One part should serve two places in a cart's drive unit, 120 pieces a year in all. On the wheel's axle it holds a ball bearing by its inner ring, which is 40 mm inside and 52 mm outside, with the seal beginning just beyond; the axle's end lies 0.5 mm below the ring's face. On the suspension's 40 mm slide shafts it ends the downward travel: a bronze flange, 60 mm outside, lands on it with about 1 kN and some shock when the cart is lifted. Each shaft has an M12 thread in its end. Below the slide shafts a swinging motor passes 17 mm from the shaft's end face.

The bearing sets the diameter and the motor sets the height. At 50 mm the washer bears on the inner ring but stays inside its 52 mm edge, so it can't rub on the seal. On a slide shaft the same diameter leaves a 5 mm ledge all round for the bronze flange; the contact is about 530 mm², so 1 kN gives 2 MPa.

It is 10 mm thick. A normal M12 head adds 12 mm, and 22 mm would strike the motor. So the bore of 13.5 mm is countersunk for a flush M12 screw, which keeps the motor clear and leaves 3.3 mm of straight bore under the cone.

I turn it from C45 bar, which stands the blows better than mild steel, face the back and blacken it. The edges have chamfers of 0.5 and 1 mm.

The model, in FreeCAD:

```python
"""End washer."""

import FreeCAD as App
import Part
from FreeCAD import Vector

WASHER_D = 50
WASHER_T = 10
CLEAR = {3: 3.4, 4: 4.5, 5: 5.5, 6: 6.6, 8: 9, 10: 11, 12: 13.5, 16: 17.5, 24: 26}


def lathe(*outline):
    """Revolves (radius, z) corners about Z."""
    points = [Vector(r, 0, z) for r, z in outline]
    half = Part.Face(Part.makePolygon(points + points[:1]))
    return half.revolve(Vector(0, 0, 0), Vector(0, 0, 1), 360)


d = WASHER_D
hole = CLEAR[12]

# Countersink for an ISO 10642 head
r = 1.12 * 12

result = lathe(
    (hole / 2, 0),
    (d / 2 - 0.5, 0),
    (d / 2, 0.5),
    (d / 2, WASHER_T - 1),
    (d / 2 - 1, WASHER_T),
    (r, WASHER_T),
    (hole / 2, WASHER_T - (r - hole / 2)),
)
Part.show(result)
```
